Please design the lower deck of a cargo drone's hub; we need 60 a year. Datum: hub centre, nose toward -y.

- Four arm clamps stand on it, at 45° to the axes. Each has four M4 bolts from above, at radii 70 and 121 mm, 21 mm either side of the arm's axis. At worst a clamp drags its four bolts outward with 4.9 kN.
- Four leg sockets hang below, on M4 screws from below at x ±86.1, y ±39.5 and ±68.5.
- The shell's 2.9 mm screws: (±34, ±112), (±84, ±22).
- A distribution board hangs below on M3 screws at (±50, ±34). Its plugs rise through the deck within 45 mm of the centre; its battery joints reach x ±61, y ±13 and need free space above.
- Camera cable at (0, -92); 8 mm barometer vent at (90, 0).

Nuts can't be held once the hub is closed. The deck passes an opening of 230 x 274 mm, corners cut at x + y = 186.

Every interface lies in one plane, so this is a flat plate: 3.04 mm 6061-T6, laser-cut, with the nuts' holes and threads drilled in a jig. It measures 218 x 268 mm, with corners cut at x + y = 184, and passes the opening.

The 24 M4 holes are 5.4 mm, for clinch nuts, because nobody can hold a loose nut later. The shell's screws get 3.4 mm clearance holes, and the board's screws M3 threads.

A 94 mm round window clears the plugs by 2 mm or more. A 128 x 32 mm window runs across it, so that no metal stands over the battery joints. The camera cable passes a 34 x 20 mm window at the nose; the tail has the same one, and two 28 x 10 mm slots lie at y ±60.

Across the round window 260 - 94 = 166 mm of plate remain. The clamps' 4.9 kN makes only about 10 MPa there on average. Along the 128 mm window less is left: 218 - 128 - 8 = 82 mm beside it and the vent. Two clamps pull on that with 2 x 4.9 x cos 45° = 6.9 kN, which makes 28 MPa. The bolt holes work harder: a clinch nut's shank fills only 0.9 mm of the hole's depth, and 1.2 kN on 5.4 x 0.9 mm is about 250 MPa. 6061-T6 yields in bearing at about 350 MPa, so they hold.

The part in CadQuery (millimetres):

```python
"""Lower plate."""

import math
import cadquery as cq

ARM_Z = 468
ARM_ANGLES = (225, 315, 45, 135)
CLEAR = {3: 3.4, 4: 4.5, 5: 5.5}  # clearance holes, ISO 273 medium
CLINCH_HOLE = {3: 4.2, 4: 5.4}
PLATE_T = 3.04
PLATE_OUTLINE = (109, 134, 184)  # half width, half length, x + y along the cut corners
CLAMP_H = 20
CLAMP_R = (70, 121)
CLAMP_BOLT_Y = 21
LOWER_PLATE_Z = ARM_Z - CLAMP_H - PLATE_T
LOWER_WINDOW_D = 94
INLET_WINDOW = (128, 32)  # no metal stands over the battery leads' joints
CABLE_SLOT = (60, 28, 10)  # y, length, width
NOSE_WINDOW = (92, 34, 20)  # y, length, width
HUB_CORNER = 8
SHELL_SCREWS = ((34, 112), (84, 22))
BREATHER_AT = (90, 0)
BREATHER_HOLE = 8
SKID_X = 243
SKID_Z = 14
LEG_Y = 54
SPLAY = 20
LEG_TOP = (LOWER_PLATE_Z - SKID_Z) / math.cos(math.radians(SPLAY))
LEG_TOP_X = SKID_X - LEG_TOP * math.sin(math.radians(SPLAY))
LEG_SOCKET_SCREW_Y = 14.5
PDB_HOLE = (50, 34)


def corners(x, y):
    return [(-x, -y), (x, -y), (x, y), (-x, y)]


def octagon(size):
    x, y, both = size
    half = [(x, x - both), (x, both - x), (both - y, y), (y - both, y)]
    return half + [(-a, -b) for a, b in half]


def turned(x, y, angle):
    a = math.radians(angle)
    return (x * math.cos(a) - y * math.sin(a), x * math.sin(a) + y * math.cos(a))


def window(length, width, places):
    return cq.Workplane("XY").pushPoints(places).rect(length, width).extrude(PLATE_T).edges("|Z").fillet(6)


CLAMP_BOLTS = [turned(r, side * CLAMP_BOLT_Y, angle) for angle in ARM_ANGLES for r in CLAMP_R for side in (-1, 1)]
SHELL_SCREW_PLACES = [place for screw in SHELL_SCREWS for place in corners(*screw)]
LEG_SOCKET_SCREWS = [(x, y + side * LEG_SOCKET_SCREW_Y) for x, y in corners(LEG_TOP_X, LEG_Y) for side in (-1, 1)]
LOWER_PLATE_TAPS = corners(*PDB_HOLE)

plate = (
    cq.Workplane("XY")
    .polyline(octagon(PLATE_OUTLINE))
    .close()
    .extrude(PLATE_T)
    .edges("|Z")
    .fillet(HUB_CORNER)
    .cut(cq.Workplane("XY").circle(LOWER_WINDOW_D / 2).extrude(PLATE_T))
    .cut(
        cq.Workplane("XY")
        .pushPoints([(0, CABLE_SLOT[0]), (0, -CABLE_SLOT[0])])
        .slot2D(*CABLE_SLOT[1:])
        .extrude(PLATE_T)
    )
    .cut(window(*INLET_WINDOW, [(0, 0)]))
    .cut(window(*NOSE_WINDOW[1:], [(0, NOSE_WINDOW[0]), (0, -NOSE_WINDOW[0])]))
)

for places, d in (
    (CLAMP_BOLTS + LEG_SOCKET_SCREWS, CLINCH_HOLE[4]),
    (SHELL_SCREW_PLACES, CLEAR[3]),
    (LOWER_PLATE_TAPS, 3),
    ([BREATHER_AT], BREATHER_HOLE),
):
    plate = plate.cut(cq.Workplane("XY").pushPoints(places).circle(d / 2).extrude(PLATE_T))

result = plate
```
